Solvent enters a high-pressure pump head through this fitting, which also holds the inlet valve in place; 600 are needed a year. Measured from the flat floor of the head's pocket, the pocket has an M12 x 1 thread from 2 mm up, and the head's outside is 10.5 mm up; the valve is a cartridge 7.94 mm across and 9.0 long standing on that floor, with a PEEK gasket at each end, and the gaskets seal when squeezed by 0.2 mm in all but are spoiled if crushed further. Outside, a user screws in a 1/4-28 flat-bottom fitting for 1/8 in tube at 0.25 N m; pressure on the head's side of the valve reaches 275 bar, and water, methanol, acetonitrile and ethanol pass through.

The squeeze must not depend on the fitter's hand, so the housing stops itself. Its pocket is 8.8 mm deep for a 9.0 mm cartridge, and its nose lands on the head's floor when the gaskets have given 0.2 mm. I chose grade 5 titanium, and that is a mistake: methanol with less than about 2% water can crack it under stress, and the squeeze keeps this piece stressed. Before it is made, the material must change to 316 stainless steel, which all four solvents leave alone, from bar cold-worked to a yield strength of at least 500 MPa; the sizes stay. Soft 316 won't do: it yields at about 205 MPa, and the squeezed gaskets press with some 120 MPa on the 1.2 mm of metal under the 5.4 mm port, which bends it to about 330 MPa. The head and the valve's cage are of the same titanium, and methanol threatens them too. The nose is 10.6 mm across, and the thread starts 3.3 mm up, clear of the end of the head's thread. A 12.7 mm hexagon, 5 mm long, stays 1.1 mm off the head, so nothing else can touch first. The port is 6.6 mm deep with a flat floor, joined to the valve by a 2.5 mm hole. Between port and pocket 1.2 mm of metal remains, which keeps the whole piece to 16.6 mm.

The part in FreeCAD (millimetres):

```python
"""Inlet housing."""

import math

import FreeCAD as App
import Part
from FreeCAD import Vector

VALVE_AF = 12.7
INLET = (23.8, 5)
VALVE_THREAD, VALVE_THREAD_L, VALVE_NOSE, VALVE_FLOOR, VALVE_END, PASSAGE = 12, 6.5, 3.3, 7, 7.2, 2.5  # M12 x 1
CAGE_D = 8
CAGE_L = 7.6
GASKET_L = 0.7
CARTRIDGE_L = CAGE_L + 2 * GASKET_L
PORT, PORT_THREAD, PORT_DEPTH = (6.35, 0.907), 5.2, 6.6  # 1/4-28 port


def steps(*rounds, z=0):
    """Cylinders end to end along z, each as diameter and length."""
    cylinders = []
    for d, length in rounds:
        cylinders.append(Part.makeCylinder(d / 2, length, Vector(0, 0, z)))
        z += length
    return cylinders


def valve_housing(reach, hexagon, bore):
    length, lead = reach - VALVE_END, 0.7
    base = Vector(0, 0, length - hexagon)
    corner = VALVE_AF / 2 / math.cos(math.radians(30))
    points = [
        base + Vector(corner * math.cos(math.radians(60 * i)), corner * math.sin(math.radians(60 * i)), 0)
        for i in range(6)
    ]
    head = Part.Face(Part.makePolygon(points + points[:1])).extrude(Vector(0, 0, hexagon))
    head = head.common(Part.makeCone(VALVE_AF / 2 + hexagon * 1.5, VALVE_AF / 2 - 0.2, hexagon, base))

    body = steps((VALVE_THREAD - 2 * lead, length - hexagon))  # its nose lands before the gaskets are crushed
    body += steps((VALVE_THREAD, VALVE_THREAD_L - lead), z=VALVE_NOSE + lead)
    body.append(Part.makeCone(VALVE_THREAD / 2 - lead, VALVE_THREAD / 2, lead, Vector(0, 0, VALVE_NOSE)))
    housing = head.multiFuse(body).removeSplitter()

    for tool in steps((CAGE_D, VALVE_FLOOR + CARTRIDGE_L - VALVE_END), (bore, length)):
        housing = housing.cut(tool)
    for d, depth in ((PORT[0] - PORT[1], PORT_DEPTH), (PORT[0], PORT_THREAD)):
        housing = housing.cut(Part.makeCylinder(d / 2, depth, Vector(0, 0, length - depth)))
    return housing.removeSplitter()


result = valve_housing(*INLET, PASSAGE)
Part.show(result)
```
